Under the nose of a toy drone hangs a small camera that the user tilts by hand, from level to straight down. This is the front part of its housing. Origin on the tilt axis, lens forward; left and right are as seen from the front, facing the lens.

- Two fixed cheeks, from 10.25 to 11.95 mm on either side, have 4.15 mm bores that open in halves for assembly.
- A rubber ring, 4 mm inside and 1 mm thick, lies between housing and right cheek and must be squeezed by about a quarter to hold the angle.
- Outside the left cheek are two fixed stops. One has its top level with the axis, from 3.2 mm behind it. The other has its rear face 2.6 mm ahead of the axis, from 3.1 mm above it.
- Camera module: 8 x 8 x 3.5 mm, with a barrel 6 mm across and 4 mm long.
- A rear lid, 19 x 13 mm, meets the part 2.5 mm behind the axis.
- 200,000 a year.

Pivots, stop and lens seat have to line up, so I mould them in one piece of ABS, parted through the tilt axis. Each half of the mould then forms half of the round pivots.

The box is 19 x 13 mm, like its lid, with 1.1 mm walls, and its face lies 8.5 mm ahead of the axis. Its side at 9.5 mm leaves 0.75 mm to the right cheek, so the 1 mm ring is squeezed by a quarter. The ring pushes the housing to the left, where a 4.8 mm collar bears on the other cheek and takes up the play.

The pivots are 4 mm across, in 4.15 mm bores. Outside the left cheek the pivot grows to 5.8 mm and carries a lug, 2.6 mm thick, that points backward. Level, it rests on the rear stop; after 90° its flat meets the forward one.

A tube of 6.1 mm bore centres the barrel, whose tip stays 0.3 mm behind the raised rim of the face, out of reach of flat surfaces.

The model, in CadQuery:

```python
"""Camera shell. Origin on the tilt axis; the lens looks toward +z, +y is up when the camera is level, and -x is left."""

import math
import cadquery as cq

CASE_WALL = 1.1
DRAFT = 1.0
RIB_DRAFT = 0.6
CAMERA_W = 19
CAMERA_H = 13
CAMERA_R = 3
CAMERA_FRONT = 8.5
CAMERA_SPLIT = 2.5
TRUNNION_D, TRUNNION_CAP, TRUNNION_END = 4, 5.8, 13.8
LUG_R, LUG_T = 5.2, 2.6  # the lug that ends the tilt
CHEEK_X = 10.25
CHEEK_T = 1.7
SENSOR_H = 3.5
BARREL_D = 6
BARREL_H = 4


def tan(angle):
    return math.tan(math.radians(angle))


def outline(w, l, r, inset=0.0, z=0.0):
    """A rounded rectangle at height z, drawn in by inset."""
    plan = cq.Sketch().rect(w - 2 * inset, l - 2 * inset).vertices().fillet(r - inset)
    return plan.moved(cq.Location((0, 0, z)))


def prism(w, l, r, z0, z1, draft, inset=0.0):
    """A rounded block from z0 to z1; it narrows on the way by draft."""
    far = inset + abs(z1 - z0) * tan(draft)
    return (
        cq.Workplane("XY")
        .placeSketch(outline(w, l, r, inset, z0), outline(w, l, r, far, z1))
        .loft(ruled=True)
    )


def post(d, z0, z1, draft):
    """A round post or hole, d across at z0."""
    far = d - 2 * abs(z1 - z0) * tan(draft)
    low, high = (d, far) if z1 > z0 else (far, d)
    return cq.Workplane(
        obj=cq.Solid.makeCone(low / 2, high / 2, abs(z1 - z0), cq.Vector(0, 0, min(z0, z1)))
    )


def rod(x0, x1, d):
    """A round bar along the tilt axis."""
    return cq.Workplane("YZ", origin=(x0, 0, 0)).circle(d / 2).extrude(x1 - x0)


CAMERA_PLAN = (CAMERA_W, CAMERA_H, CAMERA_R)
CAMERA_MODULE_Z = CAMERA_FRONT - 0.3 - BARREL_H - SENSOR_H

face = CAMERA_FRONT - 0.4 - CASE_WALL

shell = prism(*CAMERA_PLAN, 0, CAMERA_FRONT, 2).faces(">Z").edges().fillet(0.7)
shell = shell.union(
    cq.Workplane("XY", origin=(0, 0, -CAMERA_SPLIT))
    .placeSketch(outline(*CAMERA_PLAN))
    .extrude(CAMERA_SPLIT)
)
shell = shell.union(rod(-TRUNNION_END, TRUNNION_END, TRUNNION_D))

# On the left: a collar that bears on the cheek, and the lug
lug_x = -CHEEK_X - CHEEK_T - 0.3
lug_w = TRUNNION_END + lug_x
lug_inset = (LUG_R - 0.5) * tan(DRAFT)
lug = (
    cq.Workplane("XY", origin=(lug_x - lug_w / 2, LUG_T / 2, -LUG_R))
    .rect(lug_w - 2 * lug_inset, LUG_T - 2 * lug_inset)
    .workplane(offset=LUG_R - 0.5)
    .rect(lug_w, LUG_T)
    .loft(ruled=True)
)
shell = (
    shell.union(rod(-CHEEK_X + 0.03, 0, TRUNNION_CAP - 1))
    .union(rod(-TRUNNION_END, lug_x, TRUNNION_CAP))
    .union(lug)
)

shell = shell.cut(prism(*CAMERA_PLAN, -CAMERA_SPLIT, face, 1.5, CASE_WALL))
shell = shell.cut(prism(CAMERA_W - 5, CAMERA_H - 4.4, 1.5, CAMERA_FRONT, CAMERA_FRONT - 0.4, 30))

# Tube that takes the lens barrel
shell = shell.union(post(BARREL_D + 0.1 + 2 * CASE_WALL, CAMERA_MODULE_Z + SENSOR_H, face, -DRAFT))
shell = shell.cut(post(BARREL_D + 0.1, CAMERA_FRONT, 0, -RIB_DRAFT))

result = shell
```
